A loose wedge rocks in the valve of a pool cleaner, and your part stops it from falling out while letting the water in. Owners must be able to remove it with wet fingers, from the foot's side, to clear a jam.

Datum: x along the valve's axis, pointing into the valve. The mouth in the foot's 3 mm wall runs from x = 54 to 57 and is 41.6 wide and 76 high at x = 57, centred on the axis. Toward x = 54 each of its sides opens by 0.1 and its lower edge drops by 3.7. Behind it, 2.9 mm of depth is free to 1.2 beyond the mouth's sides, over a height of 18.

The wedge's heel is 40.8 wide and 52 high. It swings on a 76 radius about x = 137, ±8°, and must slide without catching. Water flows at 5 to 7 m³/h, with sand and leaves. If the opening clogs, 0.2 bar of suction pulls the whole part toward the valve. The wedge needs a slight bias in the flow to start it.

Chlorinated water throughout. Volume: 60,000 a year.

I choose acetal because the part has to slide against the wedge and spring at its clips. Chlorine slowly attacks acetal and makes it brittle, so I take a copolymer grade and treat the plate as a spare part, to be replaced once its surface chalks or cracks. It is moulded in a plain two-plate tool.

The plate is a frame of 41.3 × 75.7 mm, 0.15 mm clear all round at the mouth's valve end. Its opening is as large as the frame allows, 35 × 71 mm, and sits 0.5 mm off centre to start the wedge. Two side rails end in an arc of 76.6 mm radius, so the heel runs 0.6 mm clear of them.

A clogged plate sees 41.3 × 75.7 × 0.02 = 63 N toward the valve. Four ears on the foot's side take this on the wall, so the clips don't.

The clips only keep the plate from dropping back. Each is a 16 mm barb that catches 0.8 mm behind the mouth. Two 14 mm finger tabs stand in line with the barbs. Pinching them bends the long side rails inward and frees both barbs at once.

CAD program (CadQuery, mm):

```python
"""Inlet plate."""

from math import cos, radians, sin
import cadquery as cq

DRAFT = 1
BORE_DRAFT = 0.6
PLATE_X = 57
PLATE_T = 3
MOUTH_W = 41.6
INLET_H, INLET_W, INLET_OFFSET, INLET_PLAY = 71, 35, 0.5, 0.15
RAIL_ANGLE, RAIL_PLAY = 13, 0.6
CLIP_W, CLIP_L, CLIP_BARB = 16, 2.6, 0.8
TAB_W, TAB_L, INLET_EAR_Z, INLET_EAR_W, INLET_EAR_Y = 16, 14, 26, 10, 23.5
APEX_X = 137
FLAPPER_L = 76
CHAMBER_H = 76


front, y, z, reach = PLATE_X - PLATE_T, MOUTH_W / 2 - INLET_PLAY, CHAMBER_H / 2 - INLET_PLAY, FLAPPER_L + RAIL_PLAY
angles = [RAIL_ANGLE * i / 2 for i in range(-2, 3)]
arc = [(APEX_X - reach * cos(radians(a)), reach * sin(radians(a))) for a in angles]
rail = (
    cq.Workplane("XZ")
    .spline(arc)
    .polyline(
        [(PLATE_X, z - 10), (PLATE_X, z), (front, z), (front, -z), (PLATE_X, -z), (PLATE_X, 10 - z)],
        includeCurrent=True,
    )
    .close()
    .extrude(MOUTH_W, both=True)
)

plate = (
    cq.Workplane("YZ", origin=(front, 0, 0))
    .placeSketch(cq.Sketch().rect(2 * y, 2 * z).vertices().fillet(1))
    .extrude(10, taper=BORE_DRAFT)
    .intersect(rail)  # two rails, on which the flapper's heel slides
)

inlet = (
    cq.Workplane("YZ", origin=(front, 0, INLET_OFFSET))
    .placeSketch(cq.Sketch().rect(INLET_W, INLET_H).vertices().fillet(4))
    .extrude(10, taper=-BORE_DRAFT)
)

# ears, which the suction presses onto the foot
ears = (
    cq.Workplane("YZ", origin=(front, 0, 0))
    .rarray(INLET_EAR_Y + INLET_W / 2, 2 * INLET_EAR_Z, 2, 2)
    .rect(INLET_EAR_Y - INLET_W / 2, INLET_EAR_W)
    .extrude(-2, taper=DRAFT)
)

# finger tabs
tabs = (
    cq.Workplane("YZ", origin=(front, 0, 0))
    .rarray(y + INLET_W / 2, 1, 2, 1)
    .rect(y - INLET_W / 2, TAB_W)
    .extrude(-TAB_L, taper=2)
)

# barbs, which click in behind the foot's mouth
barb = (
    cq.Workplane("XY")
    .polyline([
        (PLATE_X + 0.1, y - 1),
        (PLATE_X + CLIP_L, y - 1),
        (PLATE_X + CLIP_L, y - 0.2),
        (PLATE_X + 0.6, MOUTH_W / 2 + CLIP_BARB),
        (PLATE_X + 0.1, MOUTH_W / 2 + CLIP_BARB),
    ])
    .close()
    .extrude(CLIP_W / 2, both=True)
)

result = plate.cut(inlet).union(ears).union(tabs).union(barb).union(barb.mirror("XZ"))
```
